This lid closes the vacuum room of a capacitance pressure sensor and carries its terminals. Heights count from the diaphragm, positions (x, y) from its axis.

- Ring: alloy 625, bore 27.1, outside 30, top at 7.6 mm. Permanent vacuum-tight joint.
- Electrode disc: 27 mm in diameter, top at 5.0 mm. The lid presses a wave spring on its rim to 0.6 mm.
- Terminal pins, 1 mm, with collars seated at 9.0 mm: two in glass beads 3.15 mm across and 4.5 mm long, at (0, 0) and (0, 7.8); two earthed at (±6.75, -3.9).
- Contact springs on the glazed pins touch the disc 1 mm before the lid seats, and must not be dragged sideways.
- Copper pump tube: 3 mm, at (0, -7.8).
- Getter: 4 x 2 mm, inside at (-5, 3).
- Shield: bore 30.5, two M2.5 screws at 11.5 mm, on ±x.
- Circuit board: underside at 17 mm.
- 1 bar outside; 1,000 a year.

The lid is turned from alloy 625, the ring's own metal, so the two weld without a mismatch in expansion. The holes are then drilled.

A spigot 27.05 mm in diameter enters the ring by 2 mm. It is 1 mm in before the contact springs touch, so they meet the disc already centred. Its end face stops at 5.6 mm and sets the wave spring's height. The outside is 30 mm, flush with the ring at the weld.

A 22 mm cavity up to 9.0 mm gives room for pin collars, springs and getter. Above it the top is 5 mm thick. Air pressure needs far less, but this depth holds the 4.5 mm beads and leaves 1.25 mm of metal above and below each M2.5 side thread. Those holes are blind, so they do not open the vacuum.

Holes of 3.2 mm take the beads. The earthed pins get 1.05 mm and the tube 3.1 mm, which leaves 0.025 and 0.05 mm a side for braze.

The part in CadQuery (millimetres):

```python
"""Reference cover. Its spigot enters the ring before any spring touches."""

import cadquery as cq
from math import cos, radians, sin, tan

EDGE, POINT = 0.3, 140  # edge break; point of the carbide drills
CORE_DRILL = {2.5: 2.05, 3: 2.5, 4: 3.3}
M25_THREAD = 4.5
M25_DEPTH = 5.9
FOIL = 0.3
CELL_D = 30
SHELF_H = 1.7
DISC_D = 27
DISC_H = 3
WAVE_GAP = 0.6
LID_SPIGOT = 2
ROOM_D = 22
ROOM_H = 9
LID_H = 14
DISC_Z = SHELF_H + FOIL
LID_Z = DISC_Z + DISC_H + WAVE_GAP
PIN_R = 7.8
PIN_D = 1
GLASS_D = 3.2
SEAM = 0.05
TUBE_D = 3
SHIELD_SCREW_Z = 11.5


def polar(r, angle):
    return r * cos(radians(angle)), r * sin(radians(angle))


SIGNAL_PINS, EARTH_PINS, TUBE_AT = [(0, 0), (0, PIN_R)], [polar(PIN_R, 210), polar(PIN_R, 330)], (0, -PIN_R)
LID_HOLES = (SIGNAL_PINS, GLASS_D), (EARTH_PINS, PIN_D + SEAM), ([TUBE_AT], TUBE_D + 2 * SEAM)


def boss(d, z0, z1):
    return cq.Workplane("XY", origin=(0, 0, z0)).circle(d / 2).extrude(z1 - z0)


def tip(d):
    return d / 2 / tan(radians(POINT / 2))


def tap(d, thread, depth):
    """A tapped hole along X, its mouth at the origin and its point towards -X."""
    core = CORE_DRILL[d]
    return (
        cq.Workplane("XY")
        .polyline([
            (0, 0),
            (0, d / 2),
            (-thread, d / 2),
            (-thread, core / 2),
            (-depth, core / 2),
            (-depth - tip(core), 0),
        ])
        .close()
        .revolve(360, (0, 0, 0), (1, 0, 0))
    )


lid = (
    boss(DISC_D + SEAM, LID_Z, LID_H)
    .union(boss(CELL_D, LID_Z + LID_SPIGOT, LID_H))
    .edges("<Z or >Z")
    .chamfer(EDGE)
    .cut(boss(ROOM_D, LID_Z, ROOM_H))
)

for places, d in LID_HOLES:
    holes = cq.Workplane("XY", origin=(0, 0, ROOM_H)).pushPoints(places).circle(d / 2).extrude(LID_H - ROOM_H)
    lid = lid.cut(holes)

screw = tap(2.5, M25_THREAD, M25_DEPTH).translate((CELL_D / 2, 0, SHIELD_SCREW_Z))
result = lid.cut(screw).cut(screw.mirror("YZ"))
```
